The handlebar of a small vehicle is centred by two spring-loaded plungers that press from left and right against a fixed piece. That fixed piece is yours. Its thickness defines straight ahead: a 9.5 mm round lobe on the steering arm lies between the same two plungers.

Datums are the steering axis and the underside of a 6.35 mm steel plate above. The plungers slide on a common 10 mm rod, crosswise, 39 mm ahead of the axis and 21.65 mm below the plate; your part holds the rod's middle. The arm sweeps between 7.6 and 12.4 mm below the plate and reaches 44.8 mm from the axis. The plate has a slot 12.3 mm long and 9.8 wide, centred 64 mm ahead. A housing wall stands at 81 mm.

Side force reaches 105 N at full lock. It stays dry. Five a year.

The lobe fixes the thickness. Plate of 9.53 mm nominally leaves 0.03 mm beside a 9.5 mm lobe. Plate and coating vary by more, so the fit is checked at assembly.

The shape is an L in side view. A post hangs from the plate between 52 and 76 mm ahead of the axis, which clears the arm's tip by 7 mm and the housing wall by 5. From its foot a tongue reaches back under the arm to the rod. The tongue's top is 13.1 mm below the plate, 0.7 mm under the arm.

The eye is 17 mm across, with 3.5 mm of steel round the 10 mm hole. That hole is reamed after laser cutting, so that the rod can be pressed in. A 12 mm tab enters the slot and places the part for welding.

At 105 N the post sees about 10 MPa, from bending and twist together. S355 is chosen because it welds to the plate.

CAD program (FreeCAD, mm):

```python
"""Centre stop. Hangs from the dash plate, and reaches back under the arm. X points forward, Y up along the steering axis.
The axis lies at x = 0, z = 4.77 (mid-thickness), and the plate's underside at y = -25.35."""

import math

import FreeCAD as App
import Part
from FreeCAD import Vector

RAIL = 38
PLATE_6 = 6.35
PLATE_10 = 9.53
DASH_N = -RAIL / 2 - PLATE_6
SPRING_AT, SPRING_N = 39, -47
GUIDE_D = 10
STOP_EYE_D, STOP_POST_XS, STOP_TAB = 17, (52, 76), 12
FILLET_R = 3


def bores(piece, points, diameter):
    """Holes right through the piece under construction, along Z."""
    for x, y in points:
        piece = piece.cut(Part.makeCylinder(diameter / 2, PLATE_10 + 2, Vector(x, y, -1)))
    return piece


(back, front), low = STOP_POST_XS, SPRING_N - STOP_EYE_D / 2
high = low + STOP_EYE_D
middle = (back + front) / 2
tab_top = DASH_N + PLATE_6 - 1

# From the eye's underside, round the post and its tab, to the inner corner
sides = Part.makePolygon([
    Vector(SPRING_AT, low, 0),
    Vector(front - STOP_TAB, low, 0),
    Vector(front, DASH_N, 0),
    Vector(middle + STOP_TAB / 2, DASH_N, 0),
    Vector(middle + STOP_TAB / 2, tab_top, 0),
    Vector(middle - STOP_TAB / 2, tab_top, 0),
    Vector(middle - STOP_TAB / 2, DASH_N, 0),
    Vector(back, DASH_N, 0),
    Vector(back, high + FILLET_R, 0),
])
bend = FILLET_R * (1 - math.sqrt(0.5))
corner = Part.Arc(
    Vector(back, high + FILLET_R, 0),
    Vector(back - bend, high + bend, 0),
    Vector(back - FILLET_R, high, 0),
).toShape()
eye_top = Part.LineSegment(Vector(back - FILLET_R, high, 0), Vector(SPRING_AT, high, 0)).toShape()
eye = Part.Arc(
    Vector(SPRING_AT, high, 0),
    Vector(SPRING_AT - STOP_EYE_D / 2, SPRING_N, 0),
    Vector(SPRING_AT, low, 0),
).toShape()
outline = Part.Wire(sides.Edges + [corner, eye_top, eye])

part = Part.Face(outline).extrude(Vector(0, 0, PLATE_10))
part = bores(part, [(SPRING_AT, SPRING_N)], GUIDE_D)

result = part
Part.show(result)
```
